We need 960 wheels a year to run on the inside of a rubber track. Datum: the wheel's back face, heights outward.

The track's inner face is 74 mm from the axle and yields about 1 mm. Its guide horns end 4 mm behind the back face; its edge is 63 mm in front. The nearest wheel's axle is 165 mm away, and that of a 92 mm roller 123 mm.

The fixed axle is 31.75 mm in diameter. It carries a sealed ball bearing, 52 mm outside, from 15 to 35.6 mm, whose outer ring turns with the wheel. Behind it goes a seal of 44.45 x 6.35 mm. A cap of 76 mm closes the front at 38 mm and clamps the outer ring, with four M5 screws on a 65 mm circle.

Load: 0.9 kN, three times that in shocks, and 0.6 kN sideways in turns. About 430 rpm, in mud and grit.

At 960 a year a sand pattern pays and a die does not. The wheel is cast in A356; tread, bore and faces are then turned.

It is 150 mm across, 1 mm into the rubber, and 50 mm wide. The rim is 6 mm thick. A web near the back joins it to the hub, and four ribs, which reach 26 mm above the back face, stiffen both against side thrust. The cast faces have 3 degrees of draft and 3.5 mm fillets.

The hub is 78 mm across, which leaves 4 mm of metal on either side of the M5 threads. The bearing seat is 51.975 mm, a press fit, because the outer ring turns.

Behind the seal a 2.5 mm lip closes in to 33 mm, 0.6 from the axle, and keeps stones off the seal.

The model, in CadQuery:

```python
"""Road wheel."""

from math import radians, tan
import cadquery as cq

LEAD_IN, EDGE = 0.8, 0.5  # chamfers: where pieces go together, and on other turned edges
WHEEL_D = 150
WHEEL_W = 50
RIM_T = 6
WEB_T = 9
DISH = 3
HUB_D, HUB_H, RIBS, RIB_T, RIB_H, DRAFT, CAST_R, RIM_EDGE = 78, 38, 4, 5, 26, 3, 3.5, 1.5
WHEEL_BEARING, WHEEL_BEARING_Z = (25, 52, 20.6), 15  # double-row ball bearing 3205
AXLE_D = 31.75
WHEEL_SEAL = (AXLE_D, 44.45, 6.35)
MUD_LIP = 2.5
CAP_PCD = 65
CAP_SCREWS, CAP_THREAD = 4, 13  # the caps go on with flange sealant


def turned(*points):
    """A round piece, from the (diameter, height) points of half its section."""
    section = cq.Workplane("XZ").polyline([(d / 2, z) for d, z in points]).close()
    return section.revolve(360, (0, 0, 0), (0, 1, 0))


def drilled(d, depth, point=0.18):
    """A blind hole with the drill's point, running down from z = 0."""
    return turned((0, 0), (d, 0), (d, -depth), (0, -depth - point * d))


COARSE = {3: 0.5, 4: 0.7, 5: 0.8, 6: 1, 8: 1.25, 10: 1.5, 12: 1.75, 16: 2}


def tap_drill(d):
    return round(d - COARSE[d] + 0.01, 1)


def drill_depth(d, thread):
    return thread + 2.5 * COARSE[d]


def tapped(d, thread):
    """A blind tapped hole running down from z = 0."""
    return drilled(tap_drill(d), drill_depth(d, thread)).union(cq.Workplane().circle(d / 2).extrude(-thread))


def hub_bore(seal, bearing, bearing_z, top):
    """From the hub's face inward: lead-in, bearing seat, lead-in, seal seat, and the lip that keeps stones from the seal."""
    d, gap = bearing[1] - 0.025, seal[0] + 1.25  # N7: the outer ring turns, and the bearing has C3 play for it
    return [
        (d + 2 * LEAD_IN, top),
        (d, top - LEAD_IN),
        (d, bearing_z),
        (seal[1] + 2 * EDGE, bearing_z),
        (seal[1], bearing_z - EDGE),
        (seal[1], MUD_LIP),
        (gap, MUD_LIP),
        (gap, 0),
    ]


WHEEL_BORE = hub_bore(WHEEL_SEAL, WHEEL_BEARING, WHEEL_BEARING_Z, HUB_H)


def wheel_hollows(d):
    """What the sand leaves free in a cast wheel: the pockets between the ribs, the ring above them, and the dish at its back."""
    lean, top, rim = 2 * tan(radians(DRAFT)), WHEEL_W + 1, d - 2 * RIM_T

    def hub_at(z):
        return (HUB_D + lean * (HUB_H - z), z)

    def rim_at(z):
        return (rim - lean * (WHEEL_W - z), z)

    foot = (RIB_T + lean * (RIB_H - WEB_T)) / 2
    rib = (
        cq.Workplane("XZ")
        .polyline([(-foot, WEB_T), (foot, WEB_T), (RIB_T / 2, RIB_H), (-RIB_T / 2, RIB_H)])
        .close()
        .extrude(d / 2, both=True)
    )
    sand = turned(hub_at(RIB_H), hub_at(WEB_T), rim_at(WEB_T), rim_at(RIB_H))
    for k in range(RIBS // 2):
        sand = sand.cut(rib.rotate((0, 0, 0), (0, 0, 1), 360 * k / RIBS))
    sand = sand.edges("not >Z").fillet(CAST_R)

    ring = turned((0, top), (0, HUB_H), hub_at(HUB_H), hub_at(RIB_H), rim_at(RIB_H), rim_at(top))
    dish = turned((HUB_D - 12, 0), (HUB_D - 12 + 2 * DISH, DISH), (rim - 16 - 2 * DISH, DISH), (rim - 16, 0))
    return sand.union(ring).union(dish)


def cast_wheel(d):
    screw_hole = tapped(5, CAP_THREAD).val()
    screw_holes = (
        cq.Workplane(origin=(0, 0, HUB_H))
        .polarArray(CAP_PCD / 2, 0, 360, CAP_SCREWS)
        .eachpoint(lambda loc: screw_hole.moved(loc), True)
    )
    return (
        cq.Workplane()
        .circle(d / 2)
        .extrude(WHEEL_W)
        .edges("%CIRCLE")
        .chamfer(RIM_EDGE)
        .cut(wheel_hollows(d))
        .cut(turned((0, 0), (0, HUB_H), *WHEEL_BORE))
        .cut(screw_holes)
    )


result = cast_wheel(WHEEL_D)
```
